On the tail of a servo motor's shaft a resolver rotor has to stand 7.0 mm behind the rear bearing, within 0.05, because the resolver reads wrongly if its halves are out of line. Design what keeps that distance.

The shaft there is 9.97 mm thick. The bearing is a 6201. Its inner ring has a 12 mm bore, whose rounded corner takes 0.6 to 1.0 off the face all round, and the face reaches out to about 18 mm. The resolver rotor's face is at least 17 mm across. An M8x1 nut behind it clamps everything together. A fixed wall with a 25 mm bore surrounds the place. The resolver works with a weak 10 kHz field, and this part must not add another path for it beside the shaft. All of it turns at 4,000 rpm. One a motor, 1,200 a year.

A ring does this, and its length is the one size that matters: 7.0, with faces turned square.

Ordinary steel beside the resolver would offer its field one more path to stray along. Stainless steel 303 is practically non-magnetic, is strong enough for the nut's clamping, as shown below, and turns well from bar.

The bore is 10, an easy slide on the 9.97 shaft. The outside is 17. That is more than the bearing's 12 bore and less than the inner ring's 18, so the spacer presses on the turning ring alone and touches no shield. With 0.3 off the spacer's edge and 0.6 off the bearing's, the contact runs from 13.2 to 16.4 diameter, or 74 mm². It also stays 4 clear of the surrounding wall.

An outside of 15 would be too narrow. Where the bearing's corner takes the full 1.0, only 14.0 to 14.4 would be left, or 9 mm². A nut force of 3 kN, from about 5 N m, would then press with about 335 MPa, and 303 can yield at about 240. With 17 the contact is at least 57 mm², at 52 MPa.

CAD program (build123d, mm):

```python
"""Resolver spacer."""

from build123d import *

EDGE_BREAK = 0.3
REAR_BEARING = (12, 32, 10)  # 6201, floating
TAIL_ALLOWANCE = 0.2  # the shaft's tail, with bearing and resolver rotor, is drawn this far behind its running place
REAR_BEARING_AT = 184 + TAIL_ALLOWANCE
REAR_BEARING_END = REAR_BEARING_AT + REAR_BEARING[2]
TAIL_D = 10
RESOLVER_AT = 201
RESOLVER_ROTOR_AT = RESOLVER_AT + TAIL_ALLOWANCE
SPACER_D, SPACER_L = 17, RESOLVER_ROTOR_AT - REAR_BEARING_END
UP = (Align.CENTER, Align.CENTER, Align.MIN)
bore = TAIL_D
outside = SPACER_D
length = SPACER_L
edge = EDGE_BREAK

with BuildPart() as ring:
    Cylinder(outside / 2, length, align=UP)
    Cylinder(bore / 2, length, align=UP, mode=Mode.SUBTRACT)
    if edge:
        chamfer(ring.edges().filter_by(GeomType.CIRCLE), edge)

result = ring.part
```
